Design the thumb of a prosthetic hand: a rigid lever that an elastic cord pulls shut against the index finger.

Datum: the pivot axis, with "across" measured outward from the inner face of the palm's fork. The fork is 10.9 mm wide, spanned by a brass bush of 5.95 mm, with 8.1 mm of radius free. From 3.3 mm across outward, a pocket below the axis frees 16.6 mm of radius for a tongue 15 mm wide, from 7° past shut to fully open. The fork's outer cheek is rounded to 6.6 mm about the axis. The palm's seat lies 2 mm above the axis and reaches 34 mm ahead; the wrist band lies 2 mm below, behind it.

The 6 mm cord rises 23 mm ahead and 6.6 mm across, pulls 45 N shut and 67 N open, and ends in this part. The middle of the tip's pad meets the finger's flat 111 mm ahead, 14 mm up and 8.6 mm across, tilted 38°. Keep the tip within 1 mm sideways, and let it follow the finger by 9 mm. Rubber 2 mm thick lines the gripping faces.

It opens 45°. At 41° a bolt, 10.5 mm from the axis and 34° ahead of straight down, slides out from 3.6 to 7.6 mm across and must hold it against 100 N. Knocks: 30 N sideways. Thirty a year.

The cord's 45 N at 23 mm gives 1.03 N m, and about 10.8 N at the tip, for hours on end. I print the thumb in PLA on a flat back, so that its layers run along the lever. At the cord's hole the bending is about 0.74 N m. Two walls totalling 6 mm, 22 mm high, then see 1.5 MPa, low enough for a lasting load.

The hub is 10.3 mm wide and reamed to 6 mm. Its 0.05 mm of play on the bush moves the tip by 0.5 mm, and the 0.3 mm free on each side of the hub adds to that: about 0.8 mm in all, within the 1 mm allowed. The belly rises 4° from the pivot and clears the seat's front by 3.4 mm, so the pad can follow the finger by about 9.6 mm.

The cord climbs a curved 7 mm bore, turns over in a slot and narrows between two jaws 4 mm apart, against which a crimped ring bears. Below the hub a tongue of 16 mm radius has a step 4 mm deep for the bolt. The tail lands on the wrist band at 45°. Two flats take the rubber.

The part in CadQuery (millimetres):

```python
"""Thumb. One rigid lever: a rounded, hooked pad that runs into a square shank with the cord's slot, the hub and the tail.

It is drawn shut. x runs toward the wrist, y outward across the fork, z up; the pivot axis lies at x 70, z 44, and the fork's inner face at y 25.4.
"""

import math
import cadquery as cq

KNUCKLE_Z = 18
CURL = 38
PLAY, LEAD_IN = 0.3, 0.5  # spare length at the rear of the long pad's flat; spare room past the cord's tail
FINGER_FACE = 6.5
THUMB_TOP = 71
BELLY_Z = 47
BELLY_RISE = 4
THUMB_ROWS = [(-47, 34, 37.8, 65.3, 69.3, 67, 68, 36.3, 0.6), (-45.6, 32.2, 39.6, 62.6, 70.8, 66, 68, 36.8, 0.62), (-42.5, 30, 40.1, 59.6, 71.6, 64, 68, 36.3, 0.66),
              (-35.5, 27.2, 38.4, 55.5, 72, 62, 67, 34.5, 0.68), (-27, 24.9, 37.6, 54, 72.2, 61, 67, 33, 0.68), (-17, 23.3, 38.6, 54, 72.2, 60, 66, 33, 0.66),
              (-3, 23.5, 40.4, 55, 71.2, 60, 65, 34.5, 0.56), (6, 24.6, 42.8, 55.5, 72.5, 60, 66, 35.5, 0.62), (14, 26, 42.7, 55.5, 74, 60, 69, 36.5, 0.7),
              (22, 26.8, 42, 54.5, 74.5, 60, 68, 36, 0.74), (27, 25.8, 41.6, 51.5, 75, 63, 67, 34, 0.92), (38, 25.8, 41.3, 42.5, 75, 62, 64, 31, 0.95),
              (60, 25.8, 40.2, 40, 74, 62, 60, 29, 0.95), (70, 26.4, 40, 40, 69, 58, 56, 31, 0.95), (83, 29.6, 39.8, 40, 62, 52, 52, 34, 0.95)]
SHOULDER_X, TAIL_X, TAIL_END = 60, 81.2, 1  # the back slopes from the shoulder to the tail
PIVOT_X, PIVOT_Z, OPENING, SWING_ROOM = 70, 44, 45, 0.6
HUB_R = 7.5
HUB_Y = (25.7, 36)
CHEEK_R = 6.6
TAIL_STOP = 2
HUB_BORE = 6
CORD_X = 47
CORD_Y = 32
CORD_BORE = 7
CORD_GRIP_Z = 52
CORD_FLARE = 1.5
CORD_BEND = [(CORD_X, CORD_Y, CORD_GRIP_Z), (48.5, CORD_Y, 58.4), (52.6, 32.2, 63.2), (58.6, 33.4, 64.9)]
SLOT_AT, SLOT_SIZE, SLOT_SKEW, SLOT_FLOOR = (47.5, 30.9), (18, 9, 4), 9, 62
RING_AT = (69, 34.6, 61.8)
RING_SLOPE = 25
RING_WIRE = 1.6
RING_ROOM = 8
JAW_GAP = 4
JAW_LENGTH = 2.5
CORD_TAPER = 1.5
CORD_TAIL = 4.5
CORD_SCREW, CORD_SCREW_TILT = (65, 29.6, 66.2), 10
CORD_SCREW_LENGTH = 16
CORD_PILOT = 3.3
CORD_HEAD_ROOM = 9
PAD_THICK = 2
PAD_SQUEEZE = 0.1
GRIP_PAD, GRIP_PAD_AT, GRIP_PAD_SKEW = (52, 10), (-6, 32, 57), 3.5
TIP_PAD_AT = (57, 34)
HOLD = 41
CATCH_TILT = 34
CATCH_TRAVEL = 4
HUB_TONGUE_R = 16
HUB_TONGUE_Y = 29
CATCH_R = (10.5, 19)
RUN_IN, FAR = 6, 200  # a recess in a curved skin starts RUN_IN above its seat; FAR is beyond any piece


def across(y=0):
    """A workplane for side views (x, z); it is extruded toward -y."""
    return cq.Workplane("XZ", origin=(0, y, 0))


def block(x, y, z):
    """A box between two values on each axis."""
    size = [abs(b - a) for a, b in (x, y, z)]
    return cq.Workplane("XY").box(*size, centered=False).translate((min(x), min(y), min(z)))


def rod(start, end, d):
    way = cq.Vector(*end) - cq.Vector(*start)
    return cq.Solid.makeCylinder(d / 2, way.Length, cq.Vector(*start), way)


def evened(rows, count):
    """Sections at even steps, on curves that pass through the given ones and never overshoot them."""
    steps = [math.hypot(b[0] - a[0], max(abs(v - u) for u, v in zip(a[1:5], b[1:5]))) for a, b in zip(rows, rows[1:])]
    rates = [[(v - u) / h for u, v in zip(a, b)] for a, b, h in zip(rows, rows[1:], steps)]
    slopes = [rates[0], *([2 * p * q / (p + q) if p * q > 0 else 0 for p, q in zip(a, b)] for a, b in zip(rates, rates[1:])), rates[-1]]
    for i in range(count):
        s, k = i * sum(steps) / (count - 1), 0
        while k < len(steps) - 1 and s > steps[k]:
            s, k = s - steps[k], k + 1
        t, h = s / steps[k], steps[k]
        yield [(1 + 2 * t) * (1 - t) ** 2 * a + t * (1 - t) ** 2 * h * p + t * t * (3 - 2 * t) * b + t * t * (t - 1) * h * q
               for a, b, p, q in zip(rows[k], rows[k + 1], slopes[k], slopes[k + 1])]


def section(x, y0, y1, z0, z1, mid0, mid1, crown, full):
    """An outline across x of four rounded quadrants; a fullness of 0.55 gives an ellipse, 1 nearly a rectangle."""
    keel, edges = (y0 + y1) / 2, []
    for y, mid, pole_y, pole_z, way in ((y1, mid1, crown, z1, 1), (y0, mid0, crown, z1, -1), (y0, mid0, keel, z0, 1), (y1, mid1, keel, z0, -1)):
        handles = [(x, y, mid), (x, y, mid + full * (pole_z - mid)), (x, pole_y + full * (y - pole_y), pole_z), (x, pole_y, pole_z)]
        edges.append(cq.Edge.makeBezier([cq.Vector(*p) for p in handles[::way]]))
    return cq.Wire.assembleEdges(edges)


def lofted(rows, count=12):
    """A smooth body along x through rows of sections."""
    return cq.Solid.makeLoft([section(*row) for row in evened(rows, count)])


def swung(x, z, angle):
    """A point given from the thumb's pivot, turned toward shut by angle."""
    a = math.radians(angle)
    return PIVOT_X + x * math.cos(a) - z * math.sin(a), PIVOT_Z + x * math.sin(a) + z * math.cos(a)


def belly_z(x):
    return BELLY_Z + (PIVOT_X - x) * math.tan(math.radians(BELLY_RISE))


def cord_screw_place():
    return cq.Plane(cq.Location(CORD_SCREW, (0, CORD_SCREW_TILT, 0)))


def ring_plane(along=0):
    """The hog ring's middle plane, or one further along the cord; its z runs along the cord toward the tail, its x across the thumb."""
    slope = math.radians(RING_SLOPE)
    way = cq.Vector(math.cos(slope), 0, -math.sin(slope))
    return cq.Plane(cq.Vector(*RING_AT) + way * along, cq.Vector(0, 1, 0), way)


def tip_pad_plane():
    """The flat for the tip's pad, which lies parallel to the index finger's face; its z points at the finger."""
    ahead, y = TIP_PAD_AT
    return cq.Plane(cq.Location((0, y, KNUCKLE_Z), (0, CURL, 0)) * cq.Location((-ahead, 0, FINGER_FACE + PAD_THICK - PAD_SQUEEZE), (180, 0, 0)))


def grip_pad_plane():
    """The flat for the long pad; its z points at the palm."""
    skew = math.radians(GRIP_PAD_SKEW)
    return cq.Plane(GRIP_PAD_AT, (math.cos(skew), math.sin(skew), 0), (0, 0, -1))


def cord_bend(d):
    """The cord's way through the thumb, from where it leaves the upright bore to where it narrows before the jaws."""
    end = ring_plane(-RING_WIRE / 2 - JAW_LENGTH - CORD_TAPER)
    points = [cq.Vector(*p) for p in CORD_BEND] + [end.origin]
    path = cq.Workplane("XY").spline(points, tangents=[cq.Vector(0, 0, 1), end.zDir])
    return cq.Workplane("XY", origin=CORD_BEND[0]).circle(d / 2).sweep(path)


tail = swung((TAIL_X - PIVOT_X - TAIL_STOP * math.sin(math.radians(OPENING))) / math.cos(math.radians(OPENING)), -TAIL_STOP, OPENING)

# Side profile: the flat back, the belly over the seat, and the tail that lands on the wrist band
profile = (
    across()
    .polyline([(-FAR, belly_z(-FAR)), (PIVOT_X, BELLY_Z), swung(CHEEK_R - 1, -TAIL_STOP, OPENING), tail,
               (TAIL_X, tail[1] + TAIL_END), (SHOULDER_X, THUMB_TOP), (-FAR, THUMB_TOP)])
    .close()
    .extrude(-FAR)
)
part = cq.Workplane(obj=lofted(THUMB_ROWS, 40)).intersect(profile)

# Hub, its tongue with the step for the catch, and the recess for the palm's outer cheek
tongue_side = math.sqrt(HUB_TONGUE_R ** 2 - HUB_R ** 2)
tongue = (
    across(HUB_Y[1])
    .center(PIVOT_X, PIVOT_Z)
    .moveTo(-HUB_R, 0)
    .lineTo(HUB_R, 0)
    .lineTo(HUB_R, -tongue_side)
    .threePointArc((0, -HUB_TONGUE_R), (-HUB_R, -tongue_side))
    .close()
    .extrude(HUB_Y[1] - HUB_TONGUE_Y)
)
catch_step = (
    block((0, FAR), (-FAR, HUB_TONGUE_Y + CATCH_TRAVEL), (-FAR, SWING_ROOM - CATCH_R[0]))
    .rotate((0, 0, 0), (0, 1, 0), CATCH_TILT - HOLD)
    .translate((PIVOT_X, 0, PIVOT_Z))
)
part = (
    part.union(tongue)
    .cut(catch_step)
    .union(rod((PIVOT_X, HUB_Y[0], PIVOT_Z), (PIVOT_X, HUB_Y[1], PIVOT_Z), 2 * HUB_R))
    .union(block((PIVOT_X - HUB_R, PIVOT_X), (HUB_Y[0] + 1, HUB_Y[1]), (PIVOT_Z, PIVOT_Z + HUB_R)))
    .cut(rod((PIVOT_X, HUB_Y[1], PIVOT_Z), (PIVOT_X, FAR, PIVOT_Z), 2 * (CHEEK_R + SWING_ROOM)))
    .cut(rod((PIVOT_X, 0, PIVOT_Z), (PIVOT_X, FAR, PIVOT_Z), HUB_BORE))
)

# The flats for the pads
grip_flat = cq.Workplane(grip_pad_plane()).center(GRIP_PAD[0] / 2 + PLAY - FAR / 2, 0).rect(FAR, FAR).extrude(RUN_IN)
tip_flat = cq.Workplane(tip_pad_plane()).rect(2 * FAR, 2 * FAR).extrude(FAR)
part = part.cut(grip_flat).cut(tip_flat)

# The cord rises through a curved bore, turns over in the slot, and passes under the head of its screw and between two jaws
part = part.cut(rod((CORD_X, CORD_Y, 0), CORD_BEND[0], CORD_BORE)).cut(cord_bend(CORD_BORE))
part = part.cut(cq.Solid.makeCone(CORD_BORE / 2 + CORD_FLARE, CORD_BORE / 2 - 0.5, 2 * CORD_FLARE,
                                  cq.Vector(CORD_X, CORD_Y, belly_z(CORD_X + CORD_BORE)), cq.Vector(0, 0, 1)))
slot_length, slot_width, slot_corner = SLOT_SIZE
slot = (
    cq.Workplane("XY")
    .box(slot_length, slot_width, FAR, centered=(False, True, False))
    .edges("|Z")
    .fillet(slot_corner)
    .rotate((0, 0, 0), (0, 0, 1), SLOT_SKEW)
    .translate((*SLOT_AT, SLOT_FLOOR))
)
part = part.cut(slot)
for length, width in ((-JAW_LENGTH - RUN_IN, JAW_GAP), (RING_WIRE + CORD_TAIL + LEAD_IN, RING_ROOM)):
    part = part.cut(cq.Workplane(ring_plane(-RING_WIRE / 2)).center(0, RUN_IN).slot2D(2 * RUN_IN + width, width, 90).extrude(length))
taper = ring_plane(-RING_WIRE / 2 - JAW_LENGTH - CORD_TAPER)
part = part.cut(cq.Solid.makeCone(CORD_BORE / 2, CORD_BORE / 2 - CORD_TAPER, CORD_TAPER, taper.origin, taper.zDir))
head_room = cq.Workplane(cord_screw_place()).center(0, -RUN_IN).slot2D(2 * RUN_IN + CORD_HEAD_ROOM, CORD_HEAD_ROOM, 90).extrude(RUN_IN)
pilot = cq.Workplane(cord_screw_place()).circle(CORD_PILOT / 2).extrude(-(CORD_SCREW_LENGTH + 1))
part = part.cut(head_room).cut(pilot)

result = part
```
